Cover the left flank of a racing quadcopter, in a colour that shows up in grass. It will be knocked in most crashes and should spring back. There is no money for large moulds at 2,000 a year.

Positions are (aft, up) in mm from the point on the floor midway between the motors; "out" is from the centre plane.
- The side plate's outer face is 19 out. An M2.5 screw goes into it at (3.5, 80.5).
- Two mounts stand on it at (−42.7, 53.7) and (43.1, 58.5). Their ends are 25 out, about 4.5 across, tapped M2.5.
- The nose cover's edge runs from (−42, 79.5) by (−58, 72), (−76, 41.5) and (−72, 30.5) to (−74, 23.5). Stay aft of it.
- A propeller turns close by. Keep everything, screw heads included, within 30 out.
- The flank is open above and below.

A cover that gives and returns calls for polycarbonate, thin enough to flex. Thermoformed sheet needs one simple tool, where an injection mould for a piece some 135 mm long would be large. The finished wall is 0.7 mm, in red.

The shape has two levels. An ear at the top lies flat on the side plate for the upper screw. Below it the wall slopes out to a flat bulge that rests on the two mounts, with its outer face 26.2 mm out. All the walls slope, so the shell lifts straight off its tool.

At each mount a round dimple, 5.8 mm across and 0.5 mm deep, gives the screw head a seat. A 2.1 mm high head then ends 27.8 mm out, inside the 30 mm.

Thin sheet is floppy at a free edge. Along the bottom the wall turns in at 40°, which stiffens it. The three holes are 2.7 mm, cut when the outline is trimmed.

CAD program (FreeCAD, mm):

```python
"""Left shell."""

import math
import FreeCAD as App
import Part
from FreeCAD import Vector

M25_CLEAR = 2.7
PLATE_T = 1.5
BAR = 5
BAY = 17.5  # half the room between the side plates
SIDE_X = BAY + PLATE_T
SHELL_TOP, FRONT_MOUNT = (3.5, 80.5), (-42.7, 53.7)
TRAY_Z = 49.5
TRAY_SLOPE = 15
TRAY_REAR_BAR = 44
TRAY = App.Placement(Vector(0, 0, TRAY_Z), App.Rotation(Vector(1, 0, 0), TRAY_SLOPE))
REAR_MOUNT = tuple(TRAY.multVec(Vector(0, TRAY_REAR_BAR, -BAR / 2)))[1:]
SHELL_MOUNTS = [FRONT_MOUNT, REAR_MOUNT]
SHELL_T = 0.7  # the shell gives way to a knock: its lower front corner and its tail meet the side plate after about 2 and 4 mm
SHELL_X = SIDE_X + SHELL_T
MOUNT_L = 6
DIMPLE_D, DIMPLE = 5.8, 0.5
BULGE_X = SHELL_X + MOUNT_L + DIMPLE
SIDE_SECTION = [(SHELL_X, 96.5, 0), (SHELL_X, 77.5, 3), (BULGE_X, 68.5, 4), (BULGE_X, 32.5, 4), (13, 16.5, 0)]  # (out, up)
SIDE_TRIM = [(4.5, 89, 8), (-41.5, 69.5, 6), (-68.5, 26, 2), (-39.5, 25.5, 4), (-31, 38, 4), (14, 52.2, 10), (46, 52.2, 6), (69, 66.5, 2.5), (68, 71, 2.5)]
SIDE_LIP = [(-50, 13.5, 0), (-32.3, 40.2, 12), (13.6, 54.5, 14), (45.5, 54.5, 6), (82, 77.5, 0)]  # where the lower edge turns in
LIP_ANGLE = 40


def outline(corners):
    """A closed wire through corners (x, y, radius)."""
    points = [Vector(x, y, 0) for x, y, r in corners]
    bends = []
    for i, (x, y, r) in enumerate(corners):
        p = points[i]
        if r:
            u = (points[i - 1] - p).normalize()
            v = (points[(i + 1) % len(points)] - p).normalize()
            half = u.getAngle(v) / 2
            t = r / math.tan(half)
            middle = p + (u + v).normalize() * (r / math.sin(half) - r)
            bends.append((p + u * t, middle, p + v * t))
        else:
            bends.append((p,))
    edges = []
    for i, bend in enumerate(bends):
        if len(bend) == 3:
            edges.append(Part.Arc(*bend).toShape())
        edges.append(Part.LineSegment(bend[-1], bends[(i + 1) % len(bends)][0]).toShape())
    return Part.Wire(edges)


def side_body(inset):
    """The solid side fairing, so far inside the shell's outer face. It lies on its back: x is aft, y up and z out, from the brief's datum."""
    section = outline([*[(z, x, r) for x, z, r in SIDE_SECTION], (SIDE_SECTION[-1][1], 0, 0), (SIDE_SECTION[0][1], 0, 0)])
    crown = outline([*SIDE_LIP, (82, 110, 0), (-90, 110, 0), (-90, SIDE_LIP[0][1], 0)])
    slope = math.radians(LIP_ANGLE)
    lip = []
    for dz in (-9, 0.5):
        wire = crown.makeOffset2D(-dz / math.tan(slope) - inset / math.sin(slope)).Wires[0]
        lip.append(wire.translated(Vector(0, 0, BULGE_X + dz)))
    if inset:
        section = section.makeOffset2D(-inset).Wires[0]
    upright = App.Placement(Vector(-85, 0, 0), App.Rotation(Vector(1, 1, 1), 120))  # x to y, y to z
    body = Part.Face(section).transformed(upright.toMatrix()).extrude(Vector(2 * 85, 0, 0))
    body = body.common(Part.makeLoft(lip, True, True))
    dimples = [
        Part.makeCone(DIMPLE_D / 2, DIMPLE_D / 2 + 4 * DIMPLE, 2 * DIMPLE, Vector(y, z, BULGE_X - DIMPLE - inset))
        for y, z in SHELL_MOUNTS
    ]
    return body.cut(dimples).removeSplitter()


def make_left_shell():
    outer, inner = side_body(0), side_body(SHELL_T)
    trim = Part.Face(outline(SIDE_TRIM)).extrude(Vector(0, 0, 2 * BULGE_X))
    holes = [Part.makeCylinder(M25_CLEAR / 2, 2 * BULGE_X, Vector(y, z, 0)) for y, z in (SHELL_TOP, *SHELL_MOUNTS)]
    return outer.cut(inner).common(trim).cut(holes).removeSplitter()


result = make_left_shell()
Part.show(result)
```
